Above a manikin's ankle this part joins the hinge fork, the ankle's cap and the shin shell, and it takes the rod that drives the leg. Measured upward from the fork's end, which is 28 × 34 mm and has M5 threads on the axis and 10 mm ahead of it and a 7 mm lead hole 10.5 mm behind it, the cap has a 44.4 mm bore up to 8 mm and the shin a 58.4 mm bore from 8 to 36 mm; M5 shell screws come in at 22 mm from the front and both sides, and at the same height behind stands the rod's clevis, its foot 24 mm wide and 20 mm high, 26 mm from the axis, under an M6 screw. The rod pulls up to 103 N, the ankle turns the fork with up to 10 N m, and four are needed a year.

All four neighbours meet in one stepped cup of 6061-T6, turned in two chuckings: 44 mm in diameter for the first 8 mm, then 58 mm up to 36 mm.

The cup's 6 mm floor lies on the fork. Two 5.5 mm holes take its screws, and a 7 mm hole lets the foot's lead through. Ankle torque of 10 N m loads the busier M5 screw with about 500 N.

The inside is 30 mm wide, which leaves a 14 mm wall. A slot 20.1 mm wide across the back seats the clevis on metal, and its sides take the rod's thrust along the shin. Under the slot 11 mm remain for the M6 thread. Three M5 threads, in front and at the sides, hold the shell; the back belongs to the clevis.

CAD program (build123d, mm):

```python
"""Shin ring."""

import math
from functools import cache
from build123d import *

CLEVIS_H = 20
LEAD_Y = 10.5
LEAD_HOLE = 7
RING_SCREWS_Y = (-10, 0)
RING_H, RING_FLOOR, RING_WALL, RING_LAP, RING_SCREW_Z = 26, 6, 7, 8, 19
SMALL_RING_D, KNEE_RING_D, THIGH_RING_D, NECK_RING_D = 44, 76, 130, 112
SHIN_RING_D, SHIN_RING_H, SHIN_SCREW_Z, SHIN_FLAT = 58, 36, 22, 26  # FLAT: the floor of the slot for the clevis
WRIST_BORE, WRIST_FLAT, WRIST_CLEVIS_Z, CLEVIS_PLAY = 18, 19, -14, 0.1
WRIST_RING, THIGH_RING, NECK_RING = (-28, 46), (-22, 22), (-16, 18)  # ends, from the seam
WRIST_SCREWS, THIGH_SCREWS, NECK_SCREWS = (-11, 37), (-12, 12), (-8, 10)
Y = Vector(0, 1, 0)
Z = Vector(0, 0, 1)
PITCH = {3: 0.5, 4: 0.7, 5: 0.8, 6: 1, 8: 1.25, 10: 1.5, 12: 1.75}  # ISO 261 coarse
TAP_DRILL = {3: 2.5, 4: 3.3, 5: 4.2, 6: 5, 8: 6.8, 10: 8.5, 12: 10.2}


def sin(degrees):
    return math.sin(math.radians(degrees))


def cos(degrees):
    return math.cos(math.radians(degrees))


def tan(degrees):
    return math.tan(math.radians(degrees))


def facing(at, z, x=None):
    """A place at a point, with its z axis along z."""
    return Plane(origin=at, z_dir=z, x_dir=x).location


def block(xs, ys, zs, mode=Mode.ADD):
    spans = [sorted(s) for s in (xs, ys, zs)]
    with Locations([tuple(low for low, high in spans)]):
        Box(*(high - low for low, high in spans), align=Align.MIN, mode=mode)


def hole(at, along, d, depth, **finish):
    return dict(at=tuple(at), along=tuple(along), d=d, depth=depth, **finish)


def tapped(at, along, size, length, through=False):
    """A tapped hole; tap and drill run on past the thread that is needed."""
    thread = length + 2 * PITCH[size] * through
    return hole(at, along, TAP_DRILL[size], thread + 2 * PITCH[size] + 0.3 * TAP_DRILL[size], tap=size, tap_depth=thread)


def drill(holes):
    """Drilled holes with their 118 degree point, tapped, reamed or countersunk."""
    for h in holes:
        r, point = h.get("ream", h["d"]) / 2, h["d"] / 2 / tan(59)
        side = [(h["tap"] / 2, 0), (h["tap"] / 2, h["tap_depth"]), (r, h["tap_depth"])] if "tap" in h else [(r, 0)]
        if "countersink" in h:
            side = [(h["countersink"] / 2, 0), (r, h["countersink"] / 2 - r)]
        section = Face(Wire.make_polygon([(u, 0, w) for u, w in [(0, -1), (side[0][0], -1), *side, (r, h["depth"] - point), (0, h["depth"])]]))
        add(facing(h["at"], h["along"]) * Solid.revolve(section, 360, Axis.Z), mode=Mode.SUBTRACT)


def stepped(*steps, edge=0.5, start=0):
    """A turned outline (d, z) from steps of (d, z at its end), with a chamfer on each outer corner. Bores take a negative edge."""
    line, z0 = [], start
    for k, (d, z1) in enumerate(steps):
        first = k == 0 or (steps[k - 1][0] - d) * edge < 0
        last = k == len(steps) - 1 or (steps[k + 1][0] - d) * edge < 0
        line += [(d - 2 * edge, z0), (d, z0 + abs(edge))] if first else [(d, z0)]
        line += [(d, z1 - abs(edge)), (d - 2 * edge, z1)] if last else [(d, z1)]
        z0 = z1
    return line


def turn(outside, inside=None, mode=Mode.ADD):
    """Revolves an outline (d, z), and the outline of its bore, about z."""
    inside = inside or [(0, outside[0][1]), (0, outside[-1][1])]
    revolve(Face(Wire.make_polygon([(d / 2, 0, z) for d, z in [*outside, *inside[::-1]]])), Axis.Z, mode=mode)


def radial(angle):
    return Vector(cos(angle), sin(angle), 0)


FRONT_BACK, SIDES = (-90, 90), (0, 180)


def radial_taps(d, wall, heights, angles):
    return [tapped(radial(a) * (d / 2) + Z * z, -radial(a), 5, wall, through=True) for z in heights for a in angles]


def bush(d, bore, length, edge=0.5):
    """The outlines of a plain turned bush."""
    return stepped((d, length), edge=edge), stepped((bore, length), edge=-edge)


def cup_outline(bore, high):
    return [(0, 0), (0, RING_FLOOR), (bore, RING_FLOOR), (bore, high - 0.5), (bore + 1, high)]


CUP_HOLES = [hole((0, y, 0), Z, size, RING_FLOOR + 4) for y, size in [*((y, 5.5) for y in RING_SCREWS_Y), (LEAD_Y, LEAD_HOLE)]]


def cup_ring(d):
    """A ring whose floor carries a fork or a tongue: its outlines and holes."""
    return (stepped((d, RING_H), edge=0.8), cup_outline(d - 2 * RING_WALL, RING_H)), CUP_HOLES + radial_taps(d, RING_WALL, [RING_SCREW_Z], FRONT_BACK + SIDES)


def seam_ring(d, ends, screws):
    """A ring that bridges a seam: its outlines and holes."""
    return bush(d, d - 2 * RING_WALL, ends[1] - ends[0], 0.8), radial_taps(d, RING_WALL, [z - ends[0] for z in screws], FRONT_BACK)


SHIN_BORE, WRIST_WALL, WRIST_SLOT_Z = SMALL_RING_D - 2 * RING_WALL, (SMALL_RING_D - WRIST_BORE) / 2, WRIST_CLEVIS_Z - WRIST_RING[0]
RINGS = {"small": cup_ring(SMALL_RING_D), "knee": cup_ring(KNEE_RING_D), "thigh": seam_ring(THIGH_RING_D, THIGH_RING, THIGH_SCREWS), "neck": seam_ring(NECK_RING_D, NECK_RING, NECK_SCREWS),
         "wrist": (bush(SMALL_RING_D, WRIST_BORE, WRIST_RING[1] - WRIST_RING[0], 0.8),
                   [*radial_taps(SMALL_RING_D, WRIST_WALL, [WRIST_SCREWS[0] - WRIST_RING[0]], FRONT_BACK[:1]), *radial_taps(SMALL_RING_D, WRIST_WALL, [WRIST_SCREWS[1] - WRIST_RING[0]], FRONT_BACK),
                    tapped((0, WRIST_FLAT, WRIST_SLOT_Z), -Y, 6, WRIST_FLAT - WRIST_BORE / 2, through=True)]),
         "shin": ((stepped((SMALL_RING_D, RING_LAP), (SHIN_RING_D, SHIN_RING_H), edge=0.8), cup_outline(SHIN_BORE, SHIN_RING_H)),
                  [*CUP_HOLES, *radial_taps(SHIN_RING_D, (SHIN_RING_D - SHIN_BORE) / 2, [SHIN_SCREW_Z], FRONT_BACK[:1] + SIDES),
                   tapped((0, SHIN_FLAT, SHIN_SCREW_Z), -Y, 6, SHIN_FLAT - SHIN_BORE / 2, through=True)])}
CLEVIS_SEATS = {"wrist": (WRIST_FLAT, WRIST_SLOT_Z), "shin": (SHIN_FLAT, SHIN_SCREW_Z)}


def clevis_ring(name):
    """A ring with a slot across its back, whose floor bears the clevis and whose sides take the rod's thrust."""
    (outlines, holes), (floor, z), half = RINGS[name], CLEVIS_SEATS[name], (CLEVIS_H + CLEVIS_PLAY) / 2
    with BuildPart() as ring:
        turn(*outlines)
        block((-SHIN_RING_D, SHIN_RING_D), (floor, SHIN_RING_D), (z - half, z + half), Mode.SUBTRACT)
        drill(holes)
    return ring.part


@cache
def make_shin_ring():
    return clevis_ring("shin")


result = make_shin_ring()
```
